The upper arm of a small robot is open on both flanks, over a belt on one and a cable bundle on the other. Design the lid that closes either flank.

Take x from the shoulder pivot toward the elbow pivot at x = 250. The milled rim follows R49 about (250, 0), hollow R100 about (197, ±141), R50 about (132, ±1) and R42 about (103, ±8). Its M3 threads are at (65, 0), (105, ±45.5), (250, ±44.5) and (294.5, 0). Between lid and rim goes 1.5 mm sponge, to be squeezed to 1.05.

The tallest things inside rise 12 mm above the rim: a motor shaft at x = 112.5 and a pulley of 20.2 mm radius at x = 250. The lid may stand 30 mm above the rim. It must keep out dust and splashes. Each arm takes two, so 600 a year.

Dust and splashes are all this lid sees, which a 2.5 mm ABS shell stands. The rim is symmetrical about x, so one mould makes both flanks' lids.

The contents set the height. At 16.5 mm outside, and raised by the 1.05 mm of squeezed sponge, the inside lies 15.05 mm above the rim, 3 mm clear of the shaft and the pulley. The wall is upright for only 5 mm; a bevel 17 mm wide then runs up to the flat crown, with edges rounded to 3 mm.

The six screw seats are low, 4.5 mm above the underside, so an M3 × 12 still has about 6.5 mm left for the casting's thread. Each head lies in a pocket that opens to the nearest edge and draws with the mould. A small land under each seat bears on the metal and limits the sponge's squeeze.

CAD program (CadQuery, mm):

```python
"""Upper arm cover. x runs from the shoulder pivot; z = 0 is the lid's underside, 1.05 above the rim."""

import math
import cadquery as cq


def polar(r, angle, about=(0, 0)):
    return about[0] + r * math.cos(math.radians(angle)), about[1] + r * math.sin(math.radians(angle))


def both(half):
    """The whole of an outline or pattern from its upper half, given from right to left."""
    return [*half, *((p[0], -p[1], *p[2:]) for p in reversed(half) if p[1])]


ARM_LENGTH = 250
DRAFT = 1  # degrees; the sides of the screw pockets lean by it
SHELL, MOULD_DRAFT, PIN_DRAFT = 2.5, 1.5, 0.6  # wall and draft of the mouldings, and of their screw holes
FOAM_GAP = 1.05
LAND_WIDE = 5.6
CLEAR = 3.4
ARM_COVER = both([(ARM_LENGTH, 0, 49), (197, 141, -100), (132, 1, 50), (103, 8, 42)])
ARM_SCREWS = both([(ARM_LENGTH + 44.5, 0), (ARM_LENGTH, 44.5), (105, 45.5), (65, 0)])
HIGH, WALL, BEVEL, EDGE, SEAT = 16.5, 5, 17, 3, 4.5
NOTCH = 6.4


def arcs(circles, inset=0):
    """For each circle: its centre and radius, and the angles at which the outline meets and leaves it."""
    circles = [(u, v, r - inset) for u, v, r in circles]
    leave = [math.degrees(math.atan2(b[1] - a[1], b[0] - a[0]) - math.acos((a[2] - b[2]) / math.dist(a[:2], b[:2])))
             for a, b in zip(circles, circles[1:] + circles[:1])]
    return [(c[:2], c[2], a, a + ((b - a) % 360 if c[2] >= 0 else -((a - b) % 360)))
            for c, a, b in zip(circles, leave[-1:] + leave, leave)]


def prism(circles, start, end, inset=0, taper=0):
    """The outline extruded along z; with a taper it narrows from start to end."""
    corners = arcs(circles, inset)
    centre, r, _, b = corners[-1]
    outline = cq.Workplane("XY", origin=(0, 0, start)).moveTo(*polar(r, b, centre))
    for centre, r, a, b in corners:
        outline = (
            outline.lineTo(*polar(r, a, centre))
            .threePointArc(polar(r, (a + b) / 2, centre), polar(r, b, centre))
        )
    return outline.close().extrude(end - start, taper=taper)


def notch(point, angle, start, end, grow=0):
    """The open pocket in which a screw's head lies, wider at its mouth (start)."""
    r = NOTCH / 2 + 0.2 + grow
    return prism([(*point, r), (*polar(12, angle, point), r + 1)], start, end, taper=DRAFT)


def land(point, angle):
    """From a screw out over the edge."""
    return [(*p, LAND_WIDE / 2) for p in (point, polar(12, angle, point))]


def cover_form(inset):
    """The cover's solid form, that far inside its skin: an upright wall, a bevel and a flat crown."""
    lean, slope = math.tan(math.radians(MOULD_DRAFT)), math.atan2(BEVEL, HIGH - WALL)
    knee = WALL - inset * math.tan(slope / 2)
    return (
        prism(ARM_COVER, 0, knee, inset, MOULD_DRAFT)
        .union(prism(ARM_COVER, knee, HIGH - inset, inset + lean * knee, math.degrees(slope)))
        .edges()
        .filter(lambda e: abs(e.startPoint().z - e.endPoint().z) < 0.01 and e.Center().z > 1)
        .fillet(max(EDGE - inset, 1))
    )


# Each screw, with the direction to the nearest edge.
side = arcs(ARM_COVER)[2][3]
screw_ways = list(zip(ARM_SCREWS, [0, 90, side, 180, -side, -90]))

skin = cover_form(0)
room = cover_form(SHELL)
for p, a in screw_ways:
    skin = skin.cut(notch(p, a, HIGH + 1, SEAT))
    room = room.cut(notch(p, a, HIGH + 1, -1, 1.8))

for p, a in screw_ways:
    foot = prism(land(p, a), 0, -FOAM_GAP, taper=MOULD_DRAFT)
    skin = skin.union(foot.intersect(prism(ARM_COVER, 0, -FOAM_GAP, taper=MOULD_DRAFT)))

screw_holes = (
    cq.Workplane("XY", origin=(0, 0, -FOAM_GAP))
    .pushPoints(ARM_SCREWS)
    .circle((CLEAR + 0.2) / 2)
    .extrude(SEAT + FOAM_GAP, taper=PIN_DRAFT)
)

result = skin.cut(room).cut(screw_holes)
```
